Two cable bundles rise through the waist of a welding robot inside a fixed steel tube. As the robot turns 167° each way, they twist and swing against the tube's top edge. Design the lining that keeps them off the steel.

Datum: the tube's top face, on its axis, up positive. The tube is 54 mm in the bore and 60 mm outside, and its outside tapers to 58 mm at the top. A separate entry piece fills its lower end up to -92 mm. Once your part is in, a bearing and a lip seal of 60 mm bore are slipped down over the tube from above, so nothing may stand out further than that. Above the tube the cables lean outwards freely.

Leave a clear way of at least 45 mm. The lining must stay put with no screws in the bore. Some grease mist, no welding heat. 1,500 a year.

The cables rub here at every swing, so I want a slippery plastic that stays true to size: acetal, turned from tube.

The bore is 50 mm, which leaves a wall of 2 mm in the steel tube. The outside is 54.08 mm, which gives 0.08 mm of interference, and a small chamfer starts it into the tube. That press alone doesn't hold it: on this diameter acetal shrinks about 0.005 mm more than steel for each degree, so 15 °C below the temperature of fitting the press is gone, and creep brings that sooner. So the liner has a bead 0.4 mm high and 1.5 mm wide, 15 mm below the head, that snaps into a groove of the tube. A ramp on the bead's lower side leads it in, and its square upper side keeps the liner down. On the way it is squeezed by 0.44 mm, 1.6% of its radius, from which acetal springs back. At 40 °C below the temperature of fitting it still stands 0.3 mm in the groove. I ask the tube's designer for that groove: 0.6 mm deep and 2 mm wide, from -16.8 to -14.8 mm, which leaves 2.4 mm of the tube's wall. The liner reaches down to -91.5 mm, half a millimetre short of the entry piece, so that the two never fight over the length.

At the top a head 6 mm high sits on the tube's end face. It stops the liner at its depth and covers the steel edge. Its bore opens from 50 to 56 mm, so a leaning cable meets a flare. The flare is one arc of 5.7 mm radius from the bore to the 56 mm rim, and a cable can lean 60° before it meets the rim's edge. Two plain cones would meet at an edge of 33°, just where the cables rub.

The head is 58 mm across, level with the tube's end, and passes the 60 mm bearing with 1 mm all round. The seal sets this size, for its free lip is 1 to 2 mm narrower than its shaft: it would drag over a head of 59 mm, and could catch on its lower edge when it comes off again. The lip must be greased before it goes on, since it still has to stretch over the tube's taper.

The part in CadQuery (millimetres):

```python
"""Tube liner. The tube's top face is at z = 176, up positive."""

import math
import cadquery as cq

PRESS = 0.08  # goes on to the diameter of a part that is pressed in
LEAD_IN = 0.5
DECK_LOW = 60
TUBE_BORE = 54
TUBE_LINER_BORE = 50
TURRET_FLOOR = 177

TUBE_TOP = TURRET_FLOOR - 1
MOUTH_TOP = DECK_LOW + 24
HEAD_R = 29  # level with the tube's end, so that the seal's lip doesn't catch on it
FLARE_R = 5.7
BEAD_TOP, BEAD_W, BEAD_H = TUBE_TOP - 15, 1.5, 0.4  # the bead snaps into a groove of the tube; its lower side is a ramp

BORE_R = TUBE_LINER_BORE / 2
OUTER_R = (TUBE_BORE + PRESS) / 2
BOTTOM = MOUTH_TOP + 0.5
TOP = TUBE_TOP + 6
RIM_R = 28
FLARE_Z = TUBE_TOP + 4.3

# The flare's corner is rounded from the bore to the rim.
slope = math.atan2(TOP - FLARE_Z, RIM_R - BORE_R)
leg = FLARE_R * math.tan((math.pi / 2 - slope) / 2)

result = (
    cq.Workplane("XZ")
    .moveTo(BORE_R, BOTTOM + 1)
    .lineTo(BORE_R + 1, BOTTOM)
    .lineTo(OUTER_R - LEAD_IN, BOTTOM)
    .lineTo(OUTER_R, BOTTOM + LEAD_IN)
    .lineTo(OUTER_R, BEAD_TOP - BEAD_W)
    .lineTo(OUTER_R + BEAD_H, BEAD_TOP - 0.5)
    .lineTo(OUTER_R + BEAD_H, BEAD_TOP)
    .lineTo(OUTER_R, BEAD_TOP)
    .lineTo(OUTER_R, TUBE_TOP)
    .lineTo(HEAD_R, TUBE_TOP)
    .lineTo(HEAD_R, TOP - LEAD_IN)
    .lineTo(HEAD_R - LEAD_IN, TOP)
    .lineTo(RIM_R, TOP)
    .lineTo(BORE_R + leg * math.cos(slope), FLARE_Z + leg * math.sin(slope))
    .tangentArcPoint((BORE_R, FLARE_Z - leg), relative=False)
    .close()
    .revolve(360, (0, 0, 0), (0, 1, 0))
)
```
